- Seals the top of a robot's electronics box against rain and dust, IP65. It comes off when a fuse has to be changed.
- The box's rim is 310 × 108 mm, with rounded corners. From its centre, M3 threads lie at ±48 and ±143 mm lengthways and ±50.5 mm across.
- A soft gasket lies on the rim: 313 × 111 mm, 1.5 mm thick, and squeezed by 15% when closed.
- A beam crosses 10 mm above the rim. The lid has to be lifted 3 mm and slid out beneath it.
- It then rises between two batteries that stand 114 mm apart.
- No load but the gasket's push and a hand.
- 300 a year.

The way out decides the shape. Under the beam there are 10 mm, and between the batteries 114 mm. A flat sheet suits both, so the lid is cut by laser from 2 mm 5052 and isn't bent at all.

Squeezed gasket and lid add up to 1.3 + 2 = 3.3 mm. That leaves 6.7 mm to the beam, enough for the 3 mm lift.

In plan the lid matches the gasket, 313 × 111 mm with 6 mm corners. It covers the soft edge all round and still passes the batteries with 1.5 mm on each side. The eight holes are 3.4 mm, so the M3 screws find their threads even if the gasket has shifted the lid a little.

The screws stand up to 101 mm apart. Whether 2 mm of sheet keeps the gasket tight midway between them is a matter for the spray test.

The model, in build123d:

```python
"""Box lid."""

from functools import cache
from build123d import *

PZ = Vector(0, 0, 1)


def grid(xs, ys, zs):
    return [(x, y, z) for x in xs for y in ys for z in zs]


def both(v, about=0):
    return (about - v, about + v)


def at_z(points, z):
    return [(x, y, z) for x, y, _ in points]


EBOX = (310, 108, 52)
EBOX_WALL = 7
LID_T = 2
LID_SCREWS = grid((-143, -48, 48, 143), both(EBOX[1] / 2 - EBOX_WALL / 2), [EBOX[2]])
CLEAR = {2: 2.4, 3: 3.4, 4: 4.5, 5: 5.5, 6: 6.6, 8: 9}


def plane(point, out):
    return Plane(origin=point, z_dir=out)


def drill(points, out, d, depth, mouth=0):
    """Holes into the face that looks toward out; mouth is the diameter of a 90 degree lead-in or countersink."""
    add([Solid.make_cylinder(d / 2, depth, plane(p, -out)) for p in points], mode=Mode.SUBTRACT)
    if mouth:
        add([Solid.make_cone(mouth / 2, d / 2, (mouth - d) / 2, plane(p, -out)) for p in points], mode=Mode.SUBTRACT)


@cache
def make_box_lid():
    with BuildPart() as part:
        with BuildSketch():
            RectangleRounded(EBOX[0] + 3, EBOX[1] + 3, 6)
        extrude(amount=LID_T)
        drill(at_z(LID_SCREWS, LID_T), PZ, CLEAR[3], LID_T)
    return part.part


result = make_box_lid()
```
